A gear motor for process plants shows the ratings of its gear unit on a plate on top of the iron housing, where it must stay readable through dust and hosing. Four drive rivets with 2 x 4 mm shanks and 3.8 mm heads hold it, 23.5 mm to each side of the plate's centre and 21 mm ahead of and behind it. The pad below is about 64 mm wide and 58 mm long up to a lifting lug, rounded edges included; the plate carries no load, and 2,500 are needed a year.

All that is asked is a flat face for data that survives water and fits four rivets. Aluminium 5052-H32 doesn't rust, and at 2,500 a year a laser cuts outline and holes without a die.

The sheet is 0.46 mm thick, which leaves 4 - 0.46 = 3.5 mm of each rivet in the iron. At 55 x 50 mm the plate fits the pad and puts every hole centre 4 mm from two edges, so 2.75 mm of sheet remains outside each hole. The holes are 2.5 mm, half a millimetre over the shank, to take up small errors in the drilled pattern. The 3.8 mm heads still cover them by 0.65 mm all round. The corners have a 1 mm radius, and tumbling takes off the burr.

The part in build123d (millimetres):

```python
"""Gear plate."""

from build123d import *

PLATE_W = 55
PLATE_L = 50
PLATE_R = 1
PLATE_T = 0.46
PLATE_HOLE = 2.5
DOWN = (Align.CENTER, Align.CENTER, Align.MAX)


def corners(width, length):
    return [(x * width / 2, y * length / 2) for x in (-1, 1) for y in (-1, 1)]


PLATE_RIVETS = corners(PLATE_W - 8, PLATE_L - 8)


def holes(places, diameter, depth, face):
    """Holes that go into a face."""
    with Locations(face), Locations(*places):
        Cylinder(diameter / 2, depth, align=DOWN, mode=Mode.SUBTRACT)


def facing_back(z):
    return Plane.XY.offset(z)


width = PLATE_W
length = PLATE_L
radius = PLATE_R
rivets = PLATE_RIVETS

with BuildPart() as plate:
    with BuildSketch():
        RectangleRounded(width, length, radius)
    extrude(amount=PLATE_T)
    holes(rivets, PLATE_HOLE, PLATE_T, facing_back(PLATE_T))

result = plate.part
```
